The tray carries a quadcopter's video unit and canopy above its motor frame, and anchors the screws that hold the whole craft together. Datum: the frame's top face is z = 0, x and y from the middle of the rotors, nose to -y.

M2 screws arrive from below at (±18.03, 0), ending at z 4.0, and at (0, ±18.03), ending at z 2.4. The frame offers a round 2.7 mm seat at (4.6, 18.03) and a 2.7 x 3.3 mm slot at (-18.03, -4.6), both 2.4 mm deep.

From above, M2 screws come down to z 4.2 at (±12.75, 0), (±12.75, 25.5) and (±5.1, -17.9). At the first four, 2.8 mm sleeves end at z 6.8. At the last two, 4.6 mm canopy pillars end at z 7.4. The video unit's underside is at z 8.0 and gives off heat. A receiver at (0, -9) reaches z 4.2.

About 16 g sits on top; a 35 g bump makes that 5.5 N. Yearly need: 50.

Every screw here ends in this part, and some are undone for service, so it gets M2 heat-set inserts: four of 4 mm in the legs and six of 3 mm in the plate. It is a PETG print, solid round the inserts, with its top on the bed and the legs upward.

The plate is 2 mm thick, with its top at z 7.4 under the pillars. Small bosses add 1.6 mm below it. Under the video unit those 3.6 mm hold a 3 mm insert sunk by 0.6 mm, so the sleeves stand in the same holes, on the inserts. All six bosses are straight and 5.4 mm across, which leaves 1.2 mm of wall round the hole. Tapered to 4.2 mm, they would leave only 0.6 mm at their tips, and an insert melted in there can bulge or split it. Wider bosses would gain little, as the plate itself has 1.25 mm at its sides.

The legs are 6.4 mm across, which leaves 1.7 mm of wall round a 3 mm insert hole. Short webs tie four of the six bosses to the legs beside them.

Two 2.4 mm pegs on ribs enter the frame's seat and slot, so the tray can't go on turned. The plate has two windows, 18 x 10.5 mm; the rear one lets air reach the video unit.

CAD program (CadQuery, mm):

```python
"""Tray. The underside of its plate is z = 0."""

import math
import cadquery as cq

STACK = 25.5  # standard 25.5 x 25.5 M2 pattern of flight boards and video units
POST_AT = STACK / math.sqrt(2)  # the flight board lies turned by 45 degrees
LEAD_IN = 0.3
PLAY = 0.3
KEY_D = 2.4
FRAME_Z, FRAME_T = 18.2, 2.4  # the frame's underside and thickness; FRAME_Z and TRAY_Z count from 20.6 below its top face
FRAME_TOP = FRAME_Z + FRAME_T
TRAY_Z, TRAY_T, TRAY_W, TRAY_FRONT, TRAY_REAR = 26, 2, 31, -21.6, 29.8
LEG_D = 6.4
PEG_AT, PEG_L = 4.6, 1.8  # two pegs, beside the rear and the right leg, seat the tray one way only
INSERT_D = 3
INSERT_L = 4
TRAY_BOSS_D, TRAY_BOSS_H, TRAY_BOSS_WEB = 5.4, 1.6, 3.8  # under the plate; 1.2 of wall round each insert
TRAY_WINDOW_W, TRAY_WINDOWS = 18, ((-13.5, -3), (3, 13.5))
VIDEO_Y = STACK / 2
NOSE_SCREW_X = 5.1
NOSE_SCREW_Y = -17.9
POSTS = [(POST_AT, 0), (0, POST_AT), (-POST_AT, 0), (0, -POST_AT)]
PEGS = [(PEG_AT, POST_AT), (-POST_AT, -PEG_AT)]
VIDEO_HOLES = [(x * STACK / 2, VIDEO_Y + y * STACK / 2) for x in (-1, 1) for y in (-1, 1)]
NOSE_HOLES = [(x * NOSE_SCREW_X, NOSE_SCREW_Y) for x in (-1, 1)]


def rounded_plate(width, y0, y1):
    """A plate of the tray's thickness from y0 to y1, with rounded corners."""
    return (
        cq.Workplane("XY")
        .box(width, y1 - y0, TRAY_T, centered=(True, True, False))
        .edges("|Z")
        .fillet(1.2)
        .translate((0, (y0 + y1) / 2, 0))
    )


leg_h = TRAY_Z - FRAME_TOP
leg_end = cq.Workplane("XY", origin=(0, 0, -leg_h))
peg_end = cq.Workplane("XY", origin=(0, 0, -leg_h - PEG_L))
boss_end = cq.Workplane("XY", origin=(0, 0, -TRAY_BOSS_H))

tray = rounded_plate(TRAY_W, TRAY_FRONT, TRAY_REAR).union(
    cq.Workplane("XY").rect(2 * POST_AT, LEG_D).extrude(TRAY_T)
)
for y0, y1 in TRAY_WINDOWS:
    tray = tray.cut(rounded_plate(TRAY_WINDOW_W, y0, y1))

# the legs run up through the plate and round off the ends of its cross bar
tray = tray.union(leg_end.pushPoints(POSTS).circle(LEG_D / 2).extrude(leg_h + TRAY_T))

# ribs that carry the pegs
for peg, post, angle in zip(PEGS, POSTS[1:], (0, 90)):
    tray = tray.union(
        leg_end.center((peg[0] + post[0]) / 2, (peg[1] + post[1]) / 2)
        .slot2D(PEG_AT + KEY_D + 2 * PLAY, KEY_D + 2 * PLAY, angle)
        .extrude(leg_h + TRAY_T)
    )
tray = tray.union(peg_end.pushPoints(PEGS).circle(KEY_D / 2).extrude(PEG_L))
tray = tray.faces("<Z").edges().chamfer(LEAD_IN)

# webs from the legs to the bosses beside them
tray = tray.union(
    boss_end.rarray(POST_AT + STACK / 2, 1, 2, 1)
    .rect(POST_AT - STACK / 2, TRAY_BOSS_WEB)
    .extrude(TRAY_BOSS_H)
)
tray = tray.union(
    boss_end.center(0, NOSE_SCREW_Y)
    .rect(2 * NOSE_SCREW_X, TRAY_BOSS_WEB)
    .extrude(TRAY_BOSS_H)
)
tray = tray.union(
    boss_end.pushPoints(VIDEO_HOLES + NOSE_HOLES)
    .circle(TRAY_BOSS_D / 2)
    .extrude(TRAY_BOSS_H)
)
tray = (
    tray.copyWorkplane(cq.Workplane("XY", origin=(0, 0, TRAY_T)))
    .pushPoints(VIDEO_HOLES + NOSE_HOLES)
    .cskHole(INSERT_D, INSERT_D + 2 * LEAD_IN, 90)
)

# seats of the heat-set inserts
tray = (
    tray.copyWorkplane(cq.Workplane(cq.Plane((0, 0, -leg_h), (1, 0, 0), (0, 0, -1))))
    .pushPoints(POSTS)
    .cskHole(INSERT_D, INSERT_D + 2 * LEAD_IN, 90, depth=INSERT_L + 1.6)
)

result = tray
```
